Tail-rotor pitch on a small helicopter is set by a linear actuator and a bellcrank. This part carries both under the tail gearbox. Datum: centre of the gearbox's lower face; x toward the rotor, y aft.

- Gearbox: four M6 threads at x ±20, y ±25. Up to 11 mm above the datum, its body and caps reach x = 46. Higher up, screw heads and a bearing seat reach x = 63.
- Bellcrank: hangs below on a shoulder screw with an M6 thread 11 mm long, at (109, −52).
- Actuator foot: M6 screw from above at (66, −269), ball centre 14.5 mm above the datum. The case fills x 53 to 99 and dips 6 mm below the datum.
- A sloping strut passes the part's height at x 49 to 53, y −83 to −59.
- The actuator's rod end, 18 mm across, works at (66, −49), level with the part. It moves 10 mm forward and 5 mm aft from there.
- The tail boom runs forward from y = −46, 98 mm across and widening. Its axis lies 40 mm above the datum.
- The pitch slider moves along the rotor's axis, also 40 mm above the datum. Its turning arm sweeps a radius of 55 mm from x = 118 outward. A lug on its collar hangs down past the part within x 94 to 124, y ±7.
- Thrust: 700 N, 1,000 N at peak, along y in both directions. Flexing here becomes pitch error.
- One per aircraft, 20 a year, outdoors.

A flat plate under the actuator would put the thrust well above its middle and bend it the weak way. This part instead runs beside the actuator as a beam, nearly in the plane of the thrust.

The beam is 28 mm wide and 12 mm thick, with 4 mm of room to the case. Thrust acts 51 mm to one side: 1,000 × 51 / 1,568 = 33 MPa across the width. At the foot the ball stands 14.5 mm above the beam's middle, which adds about 22 MPa. Both are low, because stiffness matters more here than strength.

Under the gearbox the part is milled down to 6 mm, so the beam's mid-plane lies level with the gearbox's lower face. At the pivot the full 12 mm takes the screw's 11 mm of thread. The open corner between gearbox and beam leaves room for the strut and the actuator's rod end.

It is milled from 6061-T6 plate, because the step in thickness and the threads rule out a plain cut profile.

The part in CadQuery (millimetres):

```python
"""Servo plate. A beam that runs round the actuator, nearly in the plane of its thrust."""

import math
import cadquery as cq

BOOM_Z = 1248
TAIL_X = 230
CLEAR = {3: 3.4, 4: 4.5, 5: 5.5, 6: 6.6, 8: 9, 10: 11}


def polar(radius, degrees):
    return radius * math.cos(math.radians(degrees)), radius * math.sin(math.radians(degrees))


BALL_HALF = 4.5
SPACER = 4
TAIL_BOX = dict(half=40, wide=40, flange=6)
SERVO_PLATE_SCREWS = [(x, y) for x in (-20, 20) for y in (-25, 25)]  # in the case's corners, clear of its bores
SMALL_ACTUATOR = dict(eyes=220)
BOSS = BALL_HALF + SPACER  # from a ball's centre to the face that it is screwed on
SLIDER_BEARING = 112
COLLAR = 11
COLLAR_X, CRANK_Z = TAIL_X - SLIDER_BEARING - COLLAR / 2, BOOM_Z - 53
CRANK_ARMS = (52, 43)
SERVO_PLATE = 6
SERVO_BEAM = 12
PIVOT_X = COLLAR_X - 3.5
SERVO_PLATE_Z = BOOM_Z - TAIL_BOX["wide"]
CRANK_TURN = -math.degrees(math.asin((COLLAR_X - PIVOT_X) / CRANK_ARMS[0]))
TAIL_FOOT_Z = SERVO_PLATE_Z - SERVO_PLATE + SERVO_BEAM + BOSS

pivot = (PIVOT_X, -CRANK_ARMS[0] * math.cos(math.radians(CRANK_TURN)))
arm = polar(CRANK_ARMS[1], CRANK_TURN)
tip_z = CRANK_Z + 6 + BOSS
x = pivot[0] - arm[0]
y = pivot[1] - arm[1] - math.sqrt(SMALL_ACTUATOR["eyes"] ** 2 - (TAIL_FOOT_Z - tip_z) ** 2)
inner, outer, step = x + 37, x + 65, TAIL_BOX["half"] + TAIL_BOX["flange"] + 2

# corners (x, y, radius)
corners = [
    (-30, 35, 7), (-30, -35, 7), (step, -35, 3), (step + 6, -30, 7), (x + 15, -30, 7), (x + 15, -100, 7),
    (inner, -130, 7), (inner, y + 18, 7), (x - 12, y + 18, 7), (x - 12, y - 14, 7), (outer, y - 14, 30),
    (outer, -60, 7), (pivot[0] - 6, -32, 7), (80, 5, 20), (35, 35, 7),
]

plate = (
    cq.Workplane("XY", origin=(0, 0, -SERVO_PLATE))
    .polyline([(cx, cy) for cx, cy, _ in corners])
    .close()
    .extrude(SERVO_BEAM)
)
for cx, cy, radius in corners:
    middle = (cx, cy, SERVO_BEAM / 2 - SERVO_PLATE)
    plate = plate.edges("|Z").edges(cq.selectors.NearestToPointSelector(middle)).fillet(radius)

holes = (
    cq.Workplane("XY", origin=(0, 0, -SERVO_PLATE))
    .pushPoints(SERVO_PLATE_SCREWS)
    .circle(CLEAR[6] / 2)
    .extrude(SERVO_BEAM)
    .pushPoints([pivot, (x, y)])
    .circle(6 / 2)
    .extrude(SERVO_BEAM)
)
plate = plate.cut(holes)
plate = plate.cut(cq.Workplane("XY").box(2 * step, 100, SERVO_BEAM, centered=(True, True, False)))

result = plate
```
